This is the left half of a toy walker's boat-shaped hull, for outdoor use, 60,000 a year; it meets its right half at the seam, and a rider's waist comes in from above. Measured rearward, up and outward in mm from the seam midway between the crank axes, 6 mm crank journals turn at (±25, 0) from 20.5 to 29.3, and 6 mm sleeves on their gears from 13.7 to 17.3, which together take about 20 mN m of roll; the 15 mm gears lie at 10 to 13.4 and need a setting mark 64.3° above rearward, and idlers turn at (±12.46, 6.22), inboard of 13.6, on fixed 2 x 12 mm steel pins. The waist's 21 mm wheel turns between them at (0, 17.8) and reaches out to 13.9. Pegs of 2.5 mm enter from inside at (±21, 14, 9.6), from outside at (−26, 10.3, 21.5), (4, 20.1, 18), (1, 9, 21) and (21, 14, 21), and through the bow at (−36.3, 6, 13.8), (−36.4, 2.5, 8) and (−36.4, 7.8, 6.5).

Roll on the crank journals decides the bosses: each is 13.6 mm across with a bore 15.6 mm long. The bore is 6.2 mm at its outer end and opens to 6.5 inward, so the core can leave. A groove round it thins the boss. If it stopped at 25.3, it would leave a solid ring 3.5 mm thick and 4 mm long at the outer end, three times the wall, which would sink and pull the bore out of round. So the groove runs on to 27.1 and narrows there to between 8.7 and 10 mm across, which leaves 2.2 mm at the end, as at the bow, and about 1 mm beside the bevel outside.

The piece is injection moulded in ABS, which takes push fits, as a 1.1 mm shell that opens at the seam. The bow wall is 2.2 mm, to give its three sockets more grip.

The idler pins go into bosses that end at 13.6, in holes 6.3 mm deep where three crush ribs grip the last 5 mm. A rib 8 to 10 mm from each crank axis points at the gear's mark, just outside the 7.5 mm radius of the teeth. Three 1.8 mm pegs line up the seam, and the deck is open for the rider.

The part in CadQuery (millimetres):

```python
"""Left hull."""

import math
import cadquery as cq

DRAFT = 1
FINE_DRAFT = 0.6  # posts, ribs and bores
WALL = 1.1
PEG, PEG_L, POST = 2.5, 3.2, 4.4  # socket, peg and the boss round them
SEAM_PEG, SEAM_POST = 1.8, 3.6  # those that join two half shells
CRUSH = 0.2  # a push fit is so tight over its knurl or ribs, whose crests yield and leave about 15 MPa in the boss
FLUTE, RIB, SLIP = 0.25, 0.4, 0.04  # depth of a knurl's flutes; half a rib's root, and the play between ribs
LEAD_IN = 0.3
PLAY = 0.2  # running fits
ENGRAVED = 0.3  # depth of dimples and grooves
WHEELBASE = 50
MODULE = 0.5
HULL_TEETH = 28
IDLER_ANGLE = 26.4  # over the crank line; puts both crank gears in step
PIN_CRUSH = 0.15
IDLER_PIN_D = 2
PIN_BOSS_X = 13.6  # where the bosses of the idler pins end
TIMING_TOOTH, TIMING_POINTER = 5, (8, 10)  # the marked tooth of a crank gear, from the left crank's throw; the hull's rib that it must face
HULL_GEAR_X = (10, 13.4)
PIN_GRIP = 5  # length of the ribs that hold a dowel
JOURNAL_D = 6
PILOT_X = 13.7
HULL_BOW, HULL_BOW_WALL = -36.5, 2.2
HULL = [(HULL_BOW, 10.3, 0), (HULL_BOW, -9.2, 11), (35.5, -9.2, 10), (35.5, 17.5, 0), (-22, 17.5, 6)]
HULL_BILGE, HULL_SIDE, HULL_TUMBLE = 15, 21, 18
HULL_TAPERS = [(-22, 17), (25.5, -32)]  # where the side turns in to bow and stern, and by what angle
STERN = [(12, 8, 0), (36.5, 8, 2), (36.5, 20.8, 3), (12, 21.4, 2)]  # the raised stern, seen from the side
COAMING = [(-10.5, 16.3, 0), (13, 16.3, 0), (13, 22.3, 0), (-3, 22.3, 20), (-10.5, 23.5, 0.8)]
COAMING_X = (14.6, 18)
COCKPIT = [(-33.6, -1), (-33.2, 10.5), (-22, 10.5), (-14.5, COAMING_X[0]), (15, COAMING_X[0]), (15.4, -1)]  # in plan
COCKPIT_FROM = 9
BOSS_D, BOSS_END = 13.6, 29.3
BOSS_KEEL = [(-3.8, -4, 0), (-2.6, -7.6, 1), (2.6, -7.6, 1), (3.8, -4, 0)]
STERN_HATCH, STERN_HATCH_X = (17.5, 19.6, 25.5, 24), 8  # an opening in the stern's deck; it runs out at the side
STERN_EYE, STERN_EYE_D, STERN_EYE_X = (31.5, 15.8), 9, 23
HULL_VENTS, VENT_PITCH, HULL_CREASE = (15.5, 1), 1.9, (5, -1)
HULL_POSTS = [(-12, -6.7), (12, -6.7), (32.9, 8.8)]
SEAT_POST = (21, 14)  # carries the waist support
FAIRING_PEGS = [((-26, 10.3), 21.5), ((4, 20.1), COAMING_X[1])]  # place and height of each seat
GRILLE_PEGS = [(1, 9), SEAT_POST]
BOW_PEG, CHIN_PEG, SCREEN_PEG = (13.8, 6), (8, 2.5), (6.5, 7.8)
SUPPORT_X = (4.4, 9.6)


def polar(r, angle, about=(0, 0)):
    return (about[0] + r * math.cos(math.radians(angle)), about[1] + r * math.sin(math.radians(angle)))


def bearing(a, b):
    return math.degrees(math.atan2(b[1] - a[1], b[0] - a[0]))


def slope(length, angle=DRAFT):
    return length * math.tan(math.radians(angle))


def centres(a, b):
    return MODULE * (a + b) / 2


def both(place):
    return [(-place[0], place[1]), place]


def oblong(u0, v0, u1, v1, radius=0):
    return [(u0, v0, radius), (u1, v0, radius), (u1, v1, radius), (u0, v1, radius)]


AXLES = both((WHEELBASE / 2, 0))
IDLERS = both(polar(centres(HULL_TEETH, HULL_TEETH), 180 - IDLER_ANGLE, AXLES[1]))
TIMING_TURN = TIMING_TOOTH * 360 / HULL_TEETH


def outline(corners, inset=0.0):
    """A polygon with rounded corners, moved inward by inset."""
    area = sum(a[0] * b[1] - b[0] * a[1] for a, b in zip(corners, corners[1:] + corners[:1]))
    corners = corners if area > 0 else corners[::-1]
    points, radii = [], []
    for before, here, after in zip(corners[-1:] + corners, corners, corners[1:] + corners[:1]):
        turn = (bearing(here, after) - bearing(before, here) + 180) % 360 - 180
        points.append(polar(inset / math.cos(math.radians(turn / 2)), bearing(before, here) + turn / 2 + 90, here))
        radii.append(max(here[2] - math.copysign(1, turn) * inset, 0) if here[2] else 0)
    sketch = cq.Sketch().polygon(points + points[:1])
    for point, radius in zip(points, radii):
        if radius > 0.15:
            sketch = sketch.reset().vertices(cq.selectors.NearestToPointSelector((*point, 0))).fillet(radius)
    return sketch.reset()


def drawn(sketch, start, end, taper=DRAFT, edge=0.0):
    """The sketch extruded from one height to another, narrowing by the draft, its far edge rounded."""
    body = cq.Workplane("XY").placeSketch(sketch).extrude(abs(end - start), taper=taper)
    if edge:
        body = body.faces(">Z").edges().fillet(edge)
    if end < start:
        body = body.mirror("XY")
    return body.translate((0, 0, start))


def round_post(diameter, at, start, end, taper=DRAFT):
    """A round post from one height to another, narrowing by the draft."""
    length = abs(end - start)
    return cq.Workplane(
        obj=cq.Solid.makeCone(
            diameter / 2,
            diameter / 2 - slope(length, taper),
            length,
            cq.Vector(*at, start),
            cq.Vector(0, 0, math.copysign(1, end - start)),
        )
    )


def half_space(origin, normal):
    """All that lies beyond a plane, on the side of its normal."""
    return cq.Workplane(cq.Plane(origin, (0, 1, 0), normal)).rect(200, 200).extrude(100)


def brace(a, b, root, crest):
    """A straight rib from a to b that is a wall thick at its crest."""
    half = WALL / 2 + slope(abs(root - crest), FINE_DRAFT) - 0.03
    rib = drawn(outline(oblong(0, -half, math.dist(a, b), half)), root, crest, FINE_DRAFT)
    return rib.rotate((0, 0, 0), (0, 0, 1), bearing(a, b)).translate((*a, 0))


def turned(profile):
    """A body of revolution about z through points (radius, z), which may have a corner radius."""
    sketch = outline([(*point, 0)[:3] for point in profile])
    return cq.Workplane("XZ").placeSketch(sketch).revolve(360, (0, 0, 0), (0, 1, 0))


def crush_ribs(across, count, length, crush=CRUSH):
    """Sharp ribs from z = 0 down that yield as a fit goes home: over that size on a peg, under it (crush < 0) in a hole."""
    return (
        cq.Workplane("XY")
        .polarArray((across + crush) / 2 - math.copysign(RIB, crush), 0, 360, count)
        .polygon(4, 2 * RIB)
        .extrude(-length)
    )


def peg(diameter=PEG, length=PEG_L, crests=6, crush=CRUSH):
    """A straight-knurled peg with a lead-in that points down from z = 0."""
    radii = ((diameter + crush) / 2, diameter / 2 - FLUTE)
    return (
        cq.Workplane("XY")
        .polyline([polar(radii[k % 2], k * 180 / crests) for k in range(2 * crests)])
        .close()
        .extrude(-length)
        .intersect(turned([(0, -length), (radii[1] - 0.05, -length), (radii[1] + 0.95, 1 - length), (radii[1] + 0.95, 0), (0, 0)]))
    )


def socket(diameter=PEG, depth=PEG_L + 0.3, lead_in=LEAD_IN):
    """A hole with a lead-in, from z = 0 down."""
    r = diameter / 2
    return turned([(0, -depth), (r, -depth), (r, -lead_in), (r + lead_in, 0), (r + lead_in, LEAD_IN), (0, LEAD_IN)])


def pin_socket(diameter, depth, grip=PIN_GRIP):
    """A drafted hole from z = 0 down, at whose deep end three straight crush ribs grip a steel pin."""
    ribs = crush_ribs(diameter, 3, grip, -PIN_CRUSH).translate((0, 0, grip - depth))
    return bearing_bore(diameter + SLIP, depth).cut(ribs)


def bearing_bore(diameter, length):
    """A drafted hole with a lead-in, from z = 0 down to where it has that diameter."""
    r, mouth = diameter / 2, diameter / 2 + slope(length, FINE_DRAFT)
    return turned([(0, -length), (r, -length), (mouth, -LEAD_IN), (mouth + LEAD_IN, 0), (0, 0)])


def hull_body(inset=0.0):
    """The left half of the hull; with an inset, the room inside it."""
    bilge = HULL_BILGE - inset / 6
    body = (
        drawn(outline(HULL, inset), 0, bilge)
        .union(drawn(outline(HULL, inset + slope(bilge)), bilge, HULL_SIDE - inset, HULL_TUMBLE))
        .union(drawn(outline(STERN, inset), 0, COAMING_X[1] - inset))
    )
    for turn, angle in HULL_TAPERS:
        body = body.cut(half_space((turn, 0, HULL_SIDE - inset / math.cos(math.radians(angle))), (-slope(1, angle), 0, 1)))
    return body


def cockpit():
    """The opening in the deck in which the astronaut sits."""
    return cq.Workplane("XZ", origin=(0, COCKPIT_FROM, 0)).polyline(COCKPIT).close().extrude(-2 * HULL_SIDE)


def stern_hatch():
    return drawn(outline(oblong(*STERN_HATCH)), HULL_SIDE, STERN_HATCH_X)


def bow_face(x):
    """How far forward the hull's front wall stands at a distance x outward from the seam."""
    return -HULL_BOW - slope(x)


def hull_room():
    """The inside of the hull, less its posts, bosses and timing pointers."""
    room = hull_body(WALL).cut(half_space((HULL_BOW + HULL_BOW_WALL, 0, 0), (-1, 0, slope(1))))
    for at in HULL_POSTS:
        room = room.cut(round_post(SEAM_POST + 0.4, at, HULL_SIDE, 0, FINE_DRAFT))
    for at in (FAIRING_PEGS[0][0], GRILLE_PEGS[0]):
        room = room.cut(round_post(POST + 0.2, at, HULL_SIDE, HULL_SIDE - PEG_L))
    for at in AXLES:
        room = room.cut(round_post(JOURNAL_D + 3.5, at, HULL_SIDE, PILOT_X))
        room = room.cut(brace(*[polar(r, TIMING_TURN, at) for r in TIMING_POINTER], HULL_SIDE, HULL_GEAR_X[0] + 3 * PLAY))
    return room


def hull_half():
    boss, journal, eye = BOSS_D / 2, (JOURNAL_D + PLAY) / 2, STERN_EYE_D / 2
    hull = hull_body().union(drawn(outline(COAMING), *COAMING_X))
    axle_boss = turned([(0, HULL_BILGE), (boss, HULL_BILGE), (boss - 0.2, BOSS_END - 2.2), (boss - 1.2, BOSS_END - 1.4), (boss - 1.3, BOSS_END, 0.6), (0, BOSS_END)])
    keel = drawn(outline(BOSS_KEEL), HULL_BILGE + 1, BOSS_END - 1.8, edge=0.6)
    for at in AXLES:
        hull = hull.union(axle_boss.translate((*at, 0))).union(keel.translate((*at, 0)))
    upper_keel = drawn(outline(BOSS_KEEL, LEAD_IN), HULL_BILGE + 1, BOSS_END - 1.8, edge=0.6)
    hull = hull.union(upper_keel.rotate((0, 0, 0), (0, 0, 1), 180).translate((*AXLES[1], 0)))
    stern_eye = turned([(eye - WALL - 0.3, PIN_BOSS_X), (eye, PIN_BOSS_X), (eye - 0.15, STERN_EYE_X, 0.5), (eye - WALL, STERN_EYE_X)])
    hull = hull.union(stern_eye.translate((*STERN_EYE, 0)))
    hull = hull.union(round_post(POST + 0.2, FAIRING_PEGS[0][0], COAMING_X[1], FAIRING_PEGS[0][1]))

    hull = hull.cut(hull_room()).cut(cockpit()).cut(stern_hatch())
    for at in both(SEAT_POST):
        hull = hull.union(round_post(POST + 0.2, at, HULL_SIDE - WALL, SUPPORT_X[1], FINE_DRAFT))

    bore = turned([(0, PILOT_X), (journal + 0.16 + LEAD_IN, PILOT_X), (journal + 0.16, PILOT_X + LEAD_IN), (journal, BOSS_END - LEAD_IN), (journal + LEAD_IN, BOSS_END), (0, BOSS_END)])
    hollow = turned([(journal + 1.1, PILOT_X), (boss - 1.1, PILOT_X), (boss - 1.3, BOSS_END - 4), (boss - 1.8, BOSS_END - 2.2), (journal + 1.25, BOSS_END - 2.2)])
    for at in AXLES:
        hull = hull.cut(bore.translate((*at, 0))).cut(hollow.translate((*at, 0)))

    vents = cq.Workplane("XY", origin=(*HULL_VENTS, HULL_SIDE)).rarray(VENT_PITCH, 1, 3, 1).rect(1, 3.6).extrude(-ENGRAVED)
    crease = cq.Workplane("XY", origin=(*HULL_CREASE, HULL_SIDE)).transformed(rotate=(0, 0, -12)).rect(1, 9).extrude(-ENGRAVED)
    hull = hull.cut(vents).cut(crease)

    for at in both(SEAT_POST):
        hull = hull.cut(socket().rotate((0, 0, 0), (1, 0, 0), 180).translate((*at, SUPPORT_X[1])))
    for at, z in FAIRING_PEGS + [(at, HULL_SIDE) for at in GRILLE_PEGS]:
        hull = hull.cut(socket(depth=PEG_L + 0.8).translate((*at, z)))
    for x, v in (BOW_PEG, CHIN_PEG, SCREEN_PEG):
        hull = hull.cut(socket().rotate((0, 0, 0), (0, 1, 0), -90).translate((-bow_face(x), v, x)))
    return hull


hull = hull_half()
for at in HULL_POSTS:
    hull = hull.union(peg(SEAM_PEG).translate((*at, 0)))
for at in IDLERS:
    hull = hull.union(round_post(POST + 0.4, at, HULL_SIDE - WALL, PIN_BOSS_X))
for at in IDLERS:
    hole = pin_socket(IDLER_PIN_D, HULL_SIDE - WALL - PIN_BOSS_X)
    hull = hull.cut(hole.rotate((0, 0, 0), (1, 0, 0), 180).translate((*at, PIN_BOSS_X)))

result = hull
```
